Two ball bearings on a 12 mm shaft need a distance piece between their inner rings. The shaft carries the chuck of an engraving machine's rotary axis.

The bearings' facing sides are 19 mm apart. Their inner rings measure 17.1 mm outside; beyond that come the seals, which stand still and must not be touched. A shim ring shares the gap. It is nominally 0.5 mm thick and picked at assembly from 0.1 to 0.8 mm, so that no end float remains. Two circlips in the housing reach inward to about 19.9 mm diameter.

An M10 nut clamps the whole stack; allow for 10 kN. The part turns with the shaft at about 100 rpm, in a closed, dry space. One per machine, 1,500 a year.

The gap less the nominal shim gives the length: 19 - 0.5 = 18.5 mm. The shim takes up small errors, so what counts is that the two ends are parallel.

It is turned from free-cutting steel bar: drilled, bored and parted. The outside stays as the bar comes, 15.875 mm. That is inside the 17.1 mm rings, so it can't rub on a seal, and it passes the circlips with about 2 mm to spare.

The bore is 12.1 mm, which slides over the shaft without locating on it; the bearings do the centring. That leaves a wall of 1.9 mm and a ring area of 83 mm². Under 10 kN the stress is 120 MPa, well within this steel. It needs no hardening, since nothing slides on it.

CAD program (build123d, mm):

```python
"""Bearing sleeve."""

from collections import namedtuple
from build123d import *

Bearing = namedtuple("Bearing", "bore d w race")
SHAFT_BEARING = Bearing(12, 28, 8, 17.1)  # 6001
HEAD_L = 35
SLEEVE_D, SLEEVE_BORE = 15.875, 12.1
SHIM_T = 0.5
BEARING_GAP = HEAD_L - 2 * SHAFT_BEARING.w
INNER_SLEEVE_L = BEARING_GAP - SHIM_T
UP = (Align.CENTER, Align.CENTER, Align.MIN)
length = INNER_SLEEVE_L

with BuildPart() as tube:
    Cylinder(SLEEVE_D / 2, length, align=UP)
    Cylinder(SLEEVE_BORE / 2, length, align=UP, mode=Mode.SUBTRACT)

result = tube.part
```
